Closing the left gear train of a toy's wheel drive, this cover also carries the outer ends of its shafts. Datum: the wheel axle, with depths from the toy's mid-plane. The case's rim, 1.2 mm wide at depth 26.2, runs 0.45 mm outside the gear tips. The 4 mm axle has a 5.6 mm collar ending at 29.0. Pins of 1.5 mm stand at (13.8, 18.0), (3.8, 17.8) and (-3.8, 10.6), ending at 27.4, 29.3 and 30.5; their gears, of tip radius 7.85, 7.85 and 8.35, end at 25.15, 27.2 and 29.0. The axle's gear has tip radius 9.1. The rim also rounds (17.6, 8.7), where the motor's pinion turns, and (17.6, 27.3) at 3.6 mm radius. Screw bosses are at (9.7, -8.9) and (-13.5, 18.3). The body shell, inside at 31.5, offers seats of 7.4 mm round the axle and 3.8 mm at (-5.8, 16.0). The wheel begins at 34.3. The third pin bears up to 28 N. 200,000 a year.

Shaft spacing matters most, so the cover locates on the three steel pins themselves and not on its rim. Each pin enters a boss whose end stands 0.15 mm from its gear and so limits the end play. At the third pin, even all 28 N on 1.5 mm × about 0.9 mm of full bore is 21 MPa, which ABS bears.

The axle runs in a 4.2 mm bore, 4.75 mm long, inside a 7.2 mm trunnion. That trunnion sits in the body shell's seat and carries wheel loads straight into the shell. A 3.6 mm peg in the second seat stops the gearbox from turning about the axle. The trunnion ends 0.4 mm short of the wheel.

The piece is a shallow injection-moulded cup with 1.2 mm walls. Its roof slopes inward away from the axle, as the body narrows there. Two ears, 1.4 mm thick, take the screws. Bores and bosses all lie along the draw, so the mould needs no slides. The third pin's boss stands 0.55 mm above the roof and narrows outward there from 3.60 to 3.58 mm. If it widened toward its end as the other two do, it would grow from 3.62 to 3.74 mm, an undercut of 0.06 mm all round that would catch in the mould.

The part in OpenSCAD (millimetres):

```openscad
// Left gear cover.

$fn = 96;
eps = 0.01;

DRAFT = 0.6;                                   // degrees, on bosses and ribs
SLOPE = tan(DRAFT);
CLEAR_D = 2.4;
BOSS_D = 4.5;
WALL = 1.8;
AXLE_Z = 28;
BODY_X = 33.3;
AXLE_D = 4;
AXLE_PLAY = 0.2;
BAY_LEAN = 20;
BAY_Z = 18;
CASE_Z = 26.2;
CASE_WALL = 1.2;
LID_T = 1.4;
LID_TOP = 30.65;
LID_FALL = [[40, 4.5], [34, 2.1], [15, 0], [0, 0]];      // radius from the axle, and how far the cover falls away from the shell there
MODULE = 0.5;
PINION_TEETH = 10;
WHEEL_TEETH = [30, 30, 32, 35];
function gear_size(teeth) = teeth == 30 ? [0.35, 1.3, 5.6] : [1, 1.5, 6];   // by its teeth: hub, wheel's face and whole length
GEAR_GAP = 0.75;
FIRST_WHEEL_Z = 19.9;
function wheel_z(k) = k == 0 ? FIRST_WHEEL_Z : wheel_z(k - 1) + gear_size(WHEEL_TEETH[k - 1])[1] + GEAR_GAP;
GEAR_Z = [for (k = [0:2]) wheel_z(k) - gear_size(WHEEL_TEETH[k])[0]];
PIN_D = 1.5;
PIN_L = 10;
PIN_Z = [17.4, 19.3, 20.5];
PIN_BOSS = 3.6;
PLAY = 0.15;
THRUST_D = 2.8;                                // the cover's bosses end so small that they miss the pinions' gate marks
FIRST_PIN = [13.8, 18];
SECOND_PIN_R = 18.2;
MOTOR_SPREAD = 68;                             // the motors lie that many degrees either side of x from the first pin
LID_SCREWS = [[9.7, -8.9], [-13.5, 18.3]];
TRUNNION_D = 7.2;
TRUNNION_END = 33.9;
STAY_D = 3.6;
STAY_Z = 45;

function mesh_distance(teeth) = MODULE * (PINION_TEETH + teeth) / 2;

// The point at that distance from the pin and that radius from the axle, further round anticlockwise.
function next_pin(pin, distance, radius) =
    let (r = norm(pin),
         angle = atan2(pin[1], pin[0]) + acos((r * r + radius * radius - distance * distance) / (2 * r * radius)))
    radius * [cos(angle), sin(angle)];

SECOND_PIN = next_pin(FIRST_PIN, mesh_distance(WHEEL_TEETH[1]), SECOND_PIN_R);
PINS = [FIRST_PIN, SECOND_PIN, next_pin(SECOND_PIN, mesh_distance(WHEEL_TEETH[2]), mesh_distance(WHEEL_TEETH[3]))];

function motor_at(side) = FIRST_PIN + mesh_distance(WHEEL_TEETH[0]) * [cos(MOTOR_SPREAD), -side * sin(MOTOR_SPREAD)];
function tip_room(teeth) = MODULE * teeth / 2 + 0.8;

// centre and radius of each circle that the case goes round
CASE = [
    [[0, 0], tip_room(WHEEL_TEETH[3])],
    [motor_at(1), 3.6],
    [PINS[0], tip_room(WHEEL_TEETH[0])],
    [motor_at(-1), 3.6],
    [PINS[1], tip_room(WHEEL_TEETH[1])],
    [PINS[2], tip_room(WHEEL_TEETH[2])]
];

floor_z = LID_TOP - CASE_WALL;
inner = GEAR_Z[2] + gear_size(WHEEL_TEETH[2])[2] + PLAY;
stay = (STAY_Z - AXLE_Z) * [-sin(BAY_LEAN), cos(BAY_LEAN)];
shoulder = BODY_X - WALL - 2 * PLAY;

function mouth(k) = GEAR_Z[k] + gear_size(WHEEL_TEETH[k])[2] + PLAY;

// A boss of diameter d at its tip, drafted down to its root.
module post(at, tip, root, d) {
    translate([at[0], at[1], root])
        cylinder(h = tip - root, r1 = d / 2 + SLOPE * (tip - root), r2 = d / 2);
}

// The taut outline round the case's circles as a solid, from (level, growth) pairs going up.
module pad(levels) {
    last = len(levels) - 1;
    hull()
        for (c = CASE)
            translate(c[0])
                rotate_extrude()
                    polygon(concat(
                        [[0, levels[0][0]]],
                        [for (l = levels) [c[1] + l[1], l[0]]],
                        [[0, levels[last][0]]]));
}

module under_roof(depth = 0) {
    rotate_extrude($fn = 360)
        polygon(concat(
            [[0, BAY_Z], [LID_FALL[0][0], BAY_Z]],
            [for (f = LID_FALL) [f[0], LID_TOP - depth - f[1]]]));
}

// A bore with a lead-in at each end.
module bore(d, low, high) {
    r = d / 2;
    rotate_extrude()
        polygon([
            [0, low - eps], [r + 0.2, low - eps], [r + 0.2, low], [r, low + 0.2],
            [r, high - 0.2], [r + 0.2, high], [r + 0.2, high + eps], [0, high + eps]
        ]);
}

module cup() {
    edge = 1.2;
    more = CASE_WALL - 0.03;
    difference() {
        union() {
            intersection() {
                pad([
                    [CASE_Z, more + SLOPE * (LID_TOP - CASE_Z)],
                    [LID_TOP - edge, more + SLOPE * edge],
                    [LID_TOP, more - edge]
                ]);
                under_roof();
            }
            translate([0, 0, CASE_Z])
                linear_extrude(LID_T)
                    for (at = LID_SCREWS)
                        translate(at)
                            difference() {
                                circle(BOSS_D / 2 + 0.8);
                                circle(CLEAR_D / 2);
                            }
        }
        intersection() {
            pad([[CASE_Z - 0.5, 0.02], [floor_z - 0.5, 0], [floor_z, -0.5]]);
            under_roof(CASE_WALL);
        }
    }
}

module pin_boss(k) {
    top = max(PIN_Z[k] + PIN_L + 0.7, floor_z);
    flare = top < LID_TOP ? 0.07 : -0.01;      // a boss that stands out of the roof narrows to its end, to leave the mould
    translate(PINS[k])
        rotate_extrude()
            polygon([
                [0, mouth(k)], [THRUST_D / 2, mouth(k)], [PIN_BOSS / 2, mouth(k) + 1.4],
                [PIN_BOSS / 2 + flare, top], [0, top]
            ]);
}

module pin_hole(k) {
    translate([PINS[k][0], PINS[k][1], mouth(k) - eps]) {
        cylinder(h = PIN_Z[k] + PIN_L + 0.1 - mouth(k) + eps, d = PIN_D + 0.12);
        cylinder(h = 0.4 + eps, d1 = PIN_D + 0.6, d2 = PIN_D);
    }
}

// A shallow cup, set on the gear case by the three steel pins.
module gear_cover() {
    difference() {
        union() {
            cup();
            for (k = [0:2])
                pin_boss(k);
            translate([0, 0, inner])
                cylinder(h = TRUNNION_END - inner, d = TRUNNION_D);
            post([0, 0], shoulder, LID_TOP - eps, TRUNNION_D + 1.4);
            post(stay, BODY_X - 0.1, floor_z + 0.3, STAY_D);
        }
        for (k = [0:2])
            pin_hole(k);
        bore(AXLE_D + AXLE_PLAY, inner, TRUNNION_END);
        post(stay, BODY_X - 1.2, CASE_Z, 1.4);
    }
}

gear_cover();
```
